Please design the lid over the belt drive in the robot's shoulder. Positions are in mm from the shoulder axis, x to the rear and y up; heights are from the housing's outer face.

The lid's edge follows the housing, a chain of tangent arcs (x, y, radius; minus is hollow): (0, 0, 63), (−62, −68, −26), (211, −112, 250), (−23, −153, 13), (92, −156, 10), (47, −108, 55), (123, −20, −60). M3 threads, 7 deep, wait at (0, 58.5), (−31.5, −59.5), (−28, −155), (96.5, −140) and (71.5, −58).

Under it run a 50 mm pulley on the axis, 13.5 high, and a 55 mm pulley at (48, −110), 15 high. The robot works in a narrow gap, so the lid may stand out 30 at most. People brush against it and wipe it daily. It carries no load. 200 a year.

A closed, smooth shell is wanted, 200 times a year. That is too few for a moulding tool, so I mill it from 6061-T6 plate and anodise it.

The tallest pulley stands 15 mm out. I give 17 mm of room and a 3 mm roof, so the lid is 20 mm deep, well inside the 30 mm allowed. The side walls are 2.5 mm, but only 1.7 mm on both sides of the screw at (−31.5, −59.5), which will do for a lid that carries no load.

A foot 5.5 mm high follows the housing's outline, and the dome stands 2 mm inside it. The outer rim is rounded to 12 mm for people's arms. The top edge of the foot is broken by 0.5 mm all round, as hands wipe along it and a square milled corner could scratch them. The narrowest land, beside the screw head at (71.5, −58), is then still 0.5 mm wide. Set in by 2 mm, the outline's 10 and 13 mm corners would be too tight for that rim, so the dome's corners open to 13 mm.

The screws sit outside the dome in flared notches. Their seats are 2.2 mm thick, and the heads stay 0.3 mm below the top of the foot. One curved step, 1.4 mm deep, crosses the face and leaves 1.6 mm of roof there.

The model, in FreeCAD:

```python
"""Shoulder cover."""

import math
import FreeCAD as App
import Part
from FreeCAD import Vector

J2_HEIGHT = 351


def polar(radius, angle, centre=(0, 0)):
    return centre[0] + radius * math.cos(math.radians(angle)), centre[1] + radius * math.sin(math.radians(angle))


CLEAR = {2.5: 2.7, 3: 3.4, 4: 4.5, 5: 5.5, 6: 6.6}
COUNTERBORE = {3: 6, 4: 7.5, 5: 9.5, 6: 11}
TABLE_TOP = 185
SHOULDER_SOLE = TABLE_TOP - J2_HEIGHT
SHOULDER = [(0, 0, 63), (-62, -68, -26), (211, -112, 250), (-23, SHOULDER_SOLE + 13, 13),
            (92, SHOULDER_SOLE + 10, 10), (47, -108, 55), (123, -20, -60)]
COVER_DEEP, COVER_RIM = 20, 12
COVER_SCREWS = [(0, 58.5, 90), (-31.5, -59.5, 195), (-28, -155, 200), (96.5, -140, 0), (71.5, -58, 37)]
COVER_LINE = (-199, -189, 228)
COVER_FLANGE, COVER_SEAT, COVER_LEDGE, SCALLOP, SCALLOP_EDGE, COVER_STEP = 5.5, 2.2, 2, 5.5, 5, (2, 1.4)
COVER_WALL, COVER_ROOF, COVER_INSIDE = 2.5, 3, 8
COVER_BREAK = 0.5  # off the foot's top edge, where hands wipe along it
UP = Vector(0, 0, 1)


def tangents(arcs):
    """For each arc, the direction of the outward normal where the outline leaves it."""
    ways = []
    for a, b in zip(arcs, arcs[1:] + arcs[:1]):
        cosine = (a[2] - b[2]) / math.dist(a[:2], b[:2])
        cosine = math.copysign(1, cosine) if abs(cosine) > 1 - 1e-9 else cosine
        ways.append(math.degrees(math.atan2(b[1] - a[1], b[0] - a[0]) - math.acos(cosine)))
    return ways


def contour(arcs, inset=0):
    """The face inside an outline of arcs and their tangents."""
    ways = tangents(arcs)
    edges = []
    for k, arc in enumerate(arcs):
        start, end, following = ways[k - 1], ways[k], arcs[(k + 1) % len(arcs)]
        sweep = (end - start) % 360 - (360 if arc[2] < 0 else 0)
        points = [Vector(*polar(arc[2] - inset, start + sweep * f, arc), 0) for f in (0, 0.5, 1)]
        edges.append(Part.Arc(*points).toShape())
        leaves, meets = polar(arc[2] - inset, end, arc), polar(following[2] - inset, end, following)
        if math.dist(leaves, meets) > 1e-4:
            edges.append(Part.LineSegment(Vector(*leaves, 0), Vector(*meets, 0)).toShape())
    return Part.Face(Part.Wire(edges))


def at_screws(shape, screws):
    """Copies of a shape at the screws, with its x axis turned out of the cover."""
    return [shape.rotated(Vector(0, 0, 0), UP, way).translated(Vector(x, y, 0)) for x, y, way in screws]


def discs(screws, radius):
    return at_screws(Part.Face(Part.Wire(Part.makeCircle(radius))), screws)


def pocket(area, corner, islands):
    """What a cutter leaves hollow of an area round its bosses: all inside corners have this radius."""
    largest = max(area.cut(islands).Faces, key=lambda f: f.Area)
    return Part.Face(largest.OuterWire).makeOffset2D(-corner).makeOffset2D(corner).Faces[0]


def edges_at(shape, z):
    return [e for e in shape.Edges if abs(e.CenterOfMass.z - z) < 1e-3]


def counterbored(screws, seat, size, grip, above):
    """Clearance holes below the seats of the screw heads, and counterbores above them."""
    wide, narrow = COUNTERBORE[size] / 2, CLEAR[size] / 2
    head = Part.makeCylinder(wide, above, Vector(0, 0, seat))
    shank = Part.makeCylinder(narrow, grip, Vector(0, 0, seat - grip))
    return at_screws(head.fuse(shank), screws)


def scallops(screws):
    """The flared notches round a cover's screws."""
    notch = contour([(0, 0, SCALLOP), (16, -17, 1), (16, 17, 1)])
    return at_screws(notch.extrude(UP * COVER_DEEP), screws)


def eased(arcs, least):
    """The outline with its tight corners opened to a radius that the rim can turn."""
    ways, out = tangents(arcs), []
    for k, (x, y, r) in enumerate(arcs):
        half = (ways[k] - ways[k - 1]) % 360 / 2
        out.append((*polar((r - least) / math.cos(math.radians(half)), ways[k - 1] + half, (x, y)), least) if 0 < r < least else (x, y, r))
    return out


def middle(edge):
    return edge.valueAt((edge.FirstParameter + edge.LastParameter) / 2)


def is_sharp(part, edge):
    faces = [f for f in part.Faces if any(edge.isSame(e) for e in f.Edges)]
    if len(faces) != 2:
        return False
    a, b = [f.normalAt(*f.Surface.parameter(middle(edge))) for f in faces]
    return a.dot(b) < 0.995


def cover():
    dome = eased(SHOULDER, COVER_LEDGE + COVER_RIM + 1)

    islands = discs(COVER_SCREWS, SCALLOP + COVER_WALL + 0.5)
    floor = pocket(contour(dome, COVER_LEDGE + COVER_WALL), COVER_INSIDE + 0.5, islands)
    room = floor.extrude(UP * (COVER_DEEP - COVER_ROOF)).removeSplitter()
    room = room.makeFillet(COVER_INSIDE, edges_at(room, COVER_DEEP - COVER_ROOF))

    foot = contour(SHOULDER).extrude(UP * COVER_FLANGE)
    foot = foot.makeChamfer(COVER_BREAK, edges_at(foot, COVER_FLANGE))

    piece = contour(dome, COVER_LEDGE).extrude(UP * COVER_DEEP)
    piece = piece.makeFillet(COVER_RIM, edges_at(piece, COVER_DEEP))
    piece = piece.cut(scallops(COVER_SCREWS))
    lips = [e for e in piece.Edges if middle(e).z > 1 and is_sharp(piece, e)]
    piece = piece.makeFillet(SCALLOP_EDGE, lips)
    piece = piece.fuse(foot).removeSplitter()

    wide, deep = COVER_STEP
    x, y, radius = COVER_LINE
    step = Part.makeCone(radius - wide / 2, radius + 1.5 * wide, 2 * deep, Vector(x, y, COVER_DEEP - deep))
    piece = piece.cut(step)
    piece = piece.cut(room)
    return piece.cut(counterbored(COVER_SCREWS, COVER_SEAT, 3, COVER_SEAT, COVER_FLANGE))


result = cover()
Part.show(result)
```
